A small tracked machine levels wet screed. This part closes the outer side of its right track and ties the axles to the track's cross bars. 100 are needed a year.

Datum: the floor under the front axle's middle setting; distances run rearward and up.
- Three cross bars end against it at 75, 240 and 405 mm. Each has two M5 threads, at heights of 17 and 37 mm.
- The front axle's 14 mm pilot is at height 30.6 mm and is set up to 7 mm forward or back.
- The rear axle's 14 mm pilot is at 480 mm, height 32 mm.
- Both pilots are 4 mm long. A 44 mm cap clamps the plate against a 20 mm collar on each axle.
- The belt's side reaches from −31 to 512 mm and up to 64 mm. Cover it, but stay 3 mm off the floor.
- Either axle loads it with 300 N.
- It scrapes along walls in wet cement. Only the caps may stand proud.

The plate has to locate two axles, take scrapes and resist alkaline slurry. Stainless sheet does this without a coating that walls would rub off, and a laser cuts the whole outline.

It is 4.76 mm thick. The pilots are 4 mm long, so 0.76 mm remains for the caps to clamp on. Bearing stress at a pilot is only 300 N / (14 x 4 mm) = 5.4 MPa.

The front axle gets a slot 14.3 mm wide with 14 mm between its end centres, which gives the 7 mm either way. The rear one gets a round 14.3 mm hole.

Six M5 holes are countersunk from outside, so that no head catches on a wall. The countersink is 2.85 mm deep and leaves 1.9 mm of straight hole.

The outline is 549 x 66 mm and starts 4 mm above the floor. With the front axle at its middle setting, it hides all but the lowest few millimetres of the belt and a thin sliver at its front turn. Corner radii of 22 to 30 mm follow the belt's turns and don't dig into a wall.

The model, in build123d:

```python
"""Right outer plate.

y runs rearward, with the front axle's middle setting at y = 20; z runs up from the floor. x = 0 is the middle of the thickness, and +x the outside.
"""

from build123d import *

SIDES = (-1, 1)
BELOW = (Align.CENTER, Align.CENTER, Align.MAX)
INCH = 25.4
PLATE_5 = 4.76
CLEAR = {3: 3.4, 4: 4.5, 5: 5.5, 6: 6.6, 8: 9}
SINK = 2.24
TRACK_T = 2
ROLLER_D = 2.25 * INCH
LAGGING_D = 60
IDLER_Y, IDLER_Z = 20, ROLLER_D / 2 + TRACK_T
DRIVE_Y, DRIVE_Z = 500, LAGGING_D / 2 + TRACK_T
NOSE_Y, TAIL_Y, OUTER_LOW, NOSE_TOP = -12, 537, 4, 70
TENSION_TRAVEL = 7
STUB_PILOT = 14
BAR_H = 1.5 * INCH
BAR_Y = (95, 260, 425)
BAR_SCREWS = 20
SOLE_T = 6
BAR_Z = TRACK_T + SOLE_T + BAR_H / 2


def pair(span, about=0):
    return [about + s * span / 2 for s in SIDES]


def drilled(d, depth, face, points, sink=0):
    """Holes from points on a face that looks along face, countersunk to the diameter sink."""
    with Locations(*[Plane(origin=p, z_dir=face) for p in points]):
        Cylinder(d / 2, depth, align=BELOW, mode=Mode.SUBTRACT)
        if sink:
            Cone(0, sink / 2, sink / 2, align=BELOW, mode=Mode.SUBTRACT)


def countersunk(m, depth, face, points):
    drilled(CLEAR[m], depth, face, points, SINK * m)


def outline(plane, *corners):
    """A sketch through corners (u, v) or (u, v, edge): a positive edge is a radius, a negative one a chamfer."""
    with BuildSketch() as sketch:
        with BuildLine():
            Polyline(*[c[:2] for c in corners], close=True)
        make_face()
        for u, v, edge in (c for c in corners if len(c) == 3):
            corner = sketch.vertices().sort_by_distance((u, v, 0))[0]
            fillet(corner, edge) if edge > 0 else chamfer(corner, -edge)
    return plane * sketch.sketch


side = 1

face = PLATE_5 / 2
with BuildPart() as plate:
    extrude(outline(Plane.YZ, (NOSE_Y, OUTER_LOW, 28), (TAIL_Y, OUTER_LOW, 28), (TAIL_Y, NOSE_TOP, 22), (NOSE_Y, NOSE_TOP, 30)), face, both=True)
    with BuildSketch(Plane.YZ):
        with Locations((IDLER_Y, IDLER_Z)):
            SlotCenterToCenter(2 * TENSION_TRAVEL, STUB_PILOT + 0.3)
        with Locations((DRIVE_Y, DRIVE_Z)):
            Circle((STUB_PILOT + 0.3) / 2)
    extrude(amount=face, both=True, mode=Mode.SUBTRACT)
    countersunk(5, PLATE_5, (side, 0, 0), [(side * face, y, z) for y in BAR_Y for z in pair(BAR_SCREWS, BAR_Z)])

result = plate.part
```
